- Draws a 15 kg server node into its tray's connector, pushes it out again, and serves as its grip.
- Datum: the pivot axis; positions are ahead or behind, above or below it.
- Node walls: 262.7 mm over their outsides, in a space of 268 mm. Pivots: 5 mm shoulders with 90° heads of 6.5 mm, whose tops stand 1.55 mm off the walls.
- Tray: a fixed 4 mm pin each side, 10 above when docked. The connector needs 200 N and 6 mm of travel.
- Walls: a stop stud, 6.3 mm across, 4.6 behind and 12.7 below.
- Left wall: a spring latch takes a 4.2 mm stud, 30 ahead and 12 below.
- Drives and cards leave forward, down to 21.5 below. Free space ends 28 below.
- A stiffening strip, 256 × 17 × 3 mm, is welded under the grip.
- Carrying load: 150 N.
- 2,000 a year.

There are 2.65 mm beside each wall, so the handle is one bent strip, 1.2 mm thick and 265.8 mm wide, whose countersunk hubs swallow the pivot heads.

Each hub has a fork with tooth-shaped flanks. Over 50° of lift the front flank pushes the tray's pin back 7.5 mm relative to the node, against the 6 mm asked. The grip's front edge lies 54 mm ahead of the pivot and the pin 10 mm above it, so 200 N needs about 37 N at the hand. An arc-shaped notch in each hub ends on the stop stud at 50°.

The bar passes 22 mm below the pivot, under everything that comes out forward. Its front edge folds down 3.1 mm and hides the stiffener. With that strip welded on, 150 N at mid-span gives about 190 MPa, and S355 bears it.

The fork's outline suits a laser. The edges are brushed for the hand, and zinc plating follows the welding.

The part in CadQuery (millimetres):

```python
"""Handle. Origin: midway between the walls, 14 ahead of the pivot axis and 22 below it; y points back, z up."""

from math import cos, degrees, radians, sin
import cadquery as cq

CLINCH_HOLE = 4.2  # for the latch's stud, drawn at the stud's size; cut it 4.22 +0.08, so that the stud clinches
HANDLE_T, HANDLE_X, HANDLE_Z, HANDLE_DROP = 1.2, 132.9, -1.5, 4.6
HANDLE_R = 1.8
HANDLE_REACH = 40
HANDLE_BACK = -20
HANDLE_LIFT = 50
PIVOT, HUB_R, PIVOT_D, STOP_R, STOP_ANGLE, STOP_D = (14, 22), 15, 5, 13.5, 290, 6.3
PIVOT_HEAD = (6.5, 0.75)
HUB_HOLE = (PIVOT_D + 0.3, PIVOT_HEAD[0] + 0.3)
FORK = [(-2.2, 7.7), (2.2, 7.7), (2.2, 10.6), (1.2, 13), (6, 18.5), (-13.5, 18.5), (-2.2, 9)]  # from the pivot; takes the tray's pin of 4, which stands 10 above it
STUD = (-16, 10)

t, r, (py, pz), low = HANDLE_T, HANDLE_R, PIVOT, HANDLE_Z
front, back, slack = r + t - HANDLE_REACH, HANDLE_BACK, degrees(0.2 / STOP_R)


def around_pivot(radius, angle):
    return (py + radius * cos(radians(angle)), pz + radius * sin(radians(angle)))


# base strip, turned up at both ends
base = (
    cq.Workplane("XZ", origin=(0, back, 0))
    .moveTo(-HANDLE_X, 2)
    .lineTo(-HANDLE_X, low + r + t)
    .tangentArcPoint((-HANDLE_X + r + t, low), relative=False)
    .lineTo(HANDLE_X - r - t, low)
    .tangentArcPoint((HANDLE_X, low + r + t), relative=False)
    .lineTo(HANDLE_X, 2)
    .lineTo(HANDLE_X - t, 2)
    .lineTo(HANDLE_X - t, low + r + t)
    .tangentArcPoint((HANDLE_X - r - t, low + t), relative=False)
    .lineTo(-HANDLE_X + r + t, low + t)
    .tangentArcPoint((-HANDLE_X + t, low + r + t), relative=False)
    .lineTo(-HANDLE_X + t, 2)
    .close()
    .extrude(back - front)
)

# front lip, turned down
lip = (
    cq.Workplane("YZ", origin=(-129, 0, 0))
    .moveTo(back, low + t)
    .lineTo(front, low + t)
    .tangentArcPoint((-HANDLE_REACH, low - r), relative=False)
    .lineTo(-HANDLE_REACH, -HANDLE_DROP)
    .lineTo(-HANDLE_REACH + t, -HANDLE_DROP)
    .lineTo(-HANDLE_REACH + t, low - r)
    .tangentArcPoint((front, low), relative=False)
    .lineTo(back, low)
    .close()
    .extrude(2 * 129)
)

# fork in the hub
fork = (
    cq.Workplane("YZ", origin=(HANDLE_X - t, py, pz))
    .polyline(FORK)
    .close()
    .extrude(t)
    .edges("|X and <Z")
    .fillet(1)
)

# curved slot for the stop
slot_r = (STOP_D + 0.4) / 2
a0, a1 = STOP_ANGLE + slack, STOP_ANGLE + HANDLE_LIFT - slack
middle = (a0 + a1) / 2
(y0, z0), (y1, z1) = around_pivot(STOP_R, a0), around_pivot(STOP_R, a1)
tip0 = (y0 + slot_r * sin(radians(a0)), z0 - slot_r * cos(radians(a0)))
tip1 = (y1 - slot_r * sin(radians(a1)), z1 + slot_r * cos(radians(a1)))
swing = (
    cq.Workplane("YZ", origin=(HANDLE_X - t, 0, 0))
    .moveTo(*around_pivot(STOP_R + slot_r, a0))
    .threePointArc(around_pivot(STOP_R + slot_r, middle), around_pivot(STOP_R + slot_r, a1))
    .threePointArc(tip1, around_pivot(STOP_R - slot_r, a1))
    .threePointArc(around_pivot(STOP_R - slot_r, middle), around_pivot(STOP_R - slot_r, a0))
    .threePointArc(tip0, around_pivot(STOP_R + slot_r, a0))
    .close()
    .extrude(t)
)

# side arm with its hub
hub = cq.Workplane("YZ", origin=(HANDLE_X - t, py, pz)).circle(HUB_R).extrude(t)
arm = (
    cq.Workplane("YZ", origin=(HANDLE_X - t, 0, 0))
    .polyline([
        (front, low + r + t), (back, low + r + t), (py + 2, pz - HUB_R + 0.2),
        (py, pz + 3), (0, pz + 3), (front, 5),
    ])
    .close()
    .extrude(t)
    .edges(cq.selectors.NearestToPointSelector((HANDLE_X - t / 2, front, 5)))
    .fillet(3)
    .union(hub)
    .cut(fork)
    .cut(swing)
    .faces(">X")
    .workplane(origin=(HANDLE_X, py, pz))
    .cskHole(*HUB_HOLE, 90)
)

stud_hole = (
    cq.Workplane("YZ", origin=(-HANDLE_X, 0, 0))
    .moveTo(*STUD)
    .circle(CLINCH_HOLE / 2)
    .extrude(t)
)

handle = base.union(lip).union(arm).union(arm.mirror("YZ")).cut(stud_hole)

result = handle
```
